Please design the pin that stops a robot's turret at the end of its swing. Heights are from the floor of an open pit in the iron base. The pin stands in a reamed 20 mm socket, 36 mm deep below that floor and vented at the bottom, 121.5 mm from the turret's axis. A rib on the turret strikes it sideways, from either direction. The rib's lower edge is 33 mm up, and the rib carries on far above that. There is 89 mm of free height.

The drive can press with 1,225 N m about the turret's axis, and the pin must take that without bending permanently. In a runaway it must absorb 470 J without snapping, and then be replaced from above, with the socket undamaged. Indoor use, welding dust. 400 a year.

The drive's push is 1,225 / 0.1215 = 10 kN. The pin is 88 mm long, so it fills the 36 mm socket and stands 52 mm proud, overlapping the rib by 18 mm below its chamfer. Pressed evenly there, the lever is 42 mm, and a 20 mm section sees about 540 MPa.

That calls for 42CrMo4, quenched and tempered to about 30 HRC, which yields near 750 MPa and still bends without cracking. Fully hardened steel could snap. The plastic moment is 20³/6 × 750 = 1.0 kN m, so 470 J bends the pin by about 27°.

It is turned from bar and ground to 19.97 mm, which leaves 0.03 mm in the socket for removable retaining compound. An M8 thread, 12 mm deep in the top, takes a puller. Both ends have 1 mm chamfers.

The part in FreeCAD (millimetres):

```python
"""Stop pin. It stands along z. Levels are from the base's underside, so the pit's floor lies at z = 124."""

import FreeCAD as App
import Part
from FreeCAD import Vector

THREAD_PITCH = {8: 1.25}
TAP_DRILL = {8: 6.8}


def tapped(level, d, depth):
    """What a tapped hole takes away, down from a level."""
    core, floor = TAP_DRILL[d] / 2, depth + 2 * THREAD_PITCH[d]
    tip = 0.36 * core
    thread = Part.makeCylinder(d / 2, depth, Vector(0, 0, level - depth))
    drill = Part.makeCylinder(core, floor, Vector(0, 0, level - floor))
    point = Part.makeCone(0, core, tip, Vector(0, 0, level - floor - tip))
    return thread.multiFuse([drill, point]).removeSplitter()


STOP_D = 20
STOP_TOP = 176
STOP_SOCKET = 36
PIT_FLOOR = 124
JOURNAL_PLAY = 0.03

STOP_FOOT = PIT_FLOOR - STOP_SOCKET

r = (STOP_D - JOURNAL_PLAY) / 2
body = Part.makeCylinder(r, STOP_TOP - STOP_FOOT, Vector(0, 0, STOP_FOOT))
body = body.makeChamfer(1, [e for e in body.Edges if isinstance(e.Curve, Part.Circle)])

# puller thread
result = body.cut(tapped(STOP_TOP, 8, 12))
Part.show(result)
```
